Each landing leg of a heavy drone is held by two side plates, and these need a block that ties them to the hub. Datum: centre of the block's top face, x outward, z up, in mm.

The top face bears on a flat plate. Above that plate are four posts with M4 threads at (±17.5, ±24), screwed from below. The side plates are 3 thick, and their inner faces stand 34 apart. Each has a hole for an M4 screw at x = 0, z = −11, and holes for 5 mm spring pins at x = ±26, z = −11. The leg's head comes up to z = −21.

In a hard landing the skid pushes up with 700 N at x = 178. That pulls on each inner post with 1.6 kN. Two per aircraft, 120 a year; keep it light.

The landing makes 700 N × 178 mm = 125 N m, which enters through the pins and leaves through the posts. With the pins 52 mm apart, the harder-loaded one takes 2.4 kN from the moment and 0.35 kN from the push itself.

The shape follows: a block 34 mm wide between the side plates, under a flange 59 mm wide for the post screws. It is milled from 6061-T6 flat bar, then drilled and tapped across in a jig.

The flange is 5 mm thick. A screw pulls with 1.6 kN, 7 mm outside the block's flank. Over about 21 mm of width that gives 130 MPa, half of the yield stress.

The block is 17 mm deep, 4 mm short of the leg's head. Two pockets right through it save weight where little load passes. They leave 12 mm of solid metal at each end for the pins, and an 8 mm web in the middle for the M4 threads.

The model, in FreeCAD:

```python
"""Leg bridge."""

import FreeCAD as App
import Part
from FreeCAD import Vector

M_PITCH = {2: 0.4, 2.5: 0.45, 3: 0.5, 4: 0.7, 5: 0.8, 6: 1}
CLEAR = {2: 2.4, 2.5: 2.9, 3: 3.4, 4: 4.5, 6: 6.6}
CHEEK_IN = 20
CHEEK_T = 8
CHEEK_MID = CHEEK_IN + CHEEK_T / 2
INNER_SCREW_X = -59
POST_X = -24
LEG_HEAD_W = 34
LEG_PIN_D = 5
BRIDGE_SCREW = ((POST_X - INNER_SCREW_X) / 2, CHEEK_MID)
BRIDGE_SIZE, BRIDGE_FLANGE, BRIDGE_SIDE_X, BRIDGE_SIDE_DROP = (64, LEG_HEAD_W, 17), (64, 59, 5), 26, 11
Y = Vector(0, 1, 0)
Z = Vector(0, 0, 1)


def corners(x, y, z=0):
    return [(sx * x, sy * y, z) for sx in (1, -1) for sy in (1, -1)]


def drilled(d, depth, places, along=-Z):
    return [Part.makeCylinder(d / 2, depth, Vector(*p), along) for p in places]


def tapped(d, depth, places, along=-Z):
    """Blind threads, with three pitches of core hole beyond them."""
    return drilled(d, depth, places, along) + drilled(d - M_PITCH[d], depth + 3 * M_PITCH[d], places, along)


def block(size, at=(0, 0, 0), radius=0):
    """A block that stands on the point, with round upright edges."""
    x, y, z = at
    box = Part.makeBox(*size, Vector(x - size[0] / 2, y - size[1] / 2, z))
    if radius:
        upright = [e for e in box.Edges if e.BoundBox.ZLength > size[2] / 2]
        box = box.makeFillet(radius, upright)
    return box


BRIDGE_PINS = [(side * BRIDGE_SIDE_X, -BRIDGE_SIDE_DROP) for side in (1, -1)]

length, width, height = BRIDGE_SIZE
bridge = block(BRIDGE_SIZE, (0, 0, -height), radius=2)
bridge = bridge.fuse(block(BRIDGE_FLANGE, (0, 0, -BRIDGE_FLANGE[2]), radius=12)).removeSplitter()

cuts = [block((16, width - 10, height), (side * 12, 0, -height), radius=5.5) for side in (1, -1)]
cuts += drilled(CLEAR[4], BRIDGE_FLANGE[2], corners(*BRIDGE_SCREW))
cuts += drilled(LEG_PIN_D, width, [(x, -width / 2, z) for x, z in BRIDGE_PINS], Y)
for side in (1, -1):
    cuts += tapped(4, 9, [(0, side * width / 2, -BRIDGE_SIDE_DROP)], Y * -side)

for tool in cuts:
    bridge = bridge.cut(tool)

result = bridge.removeSplitter()
Part.show(result)
```
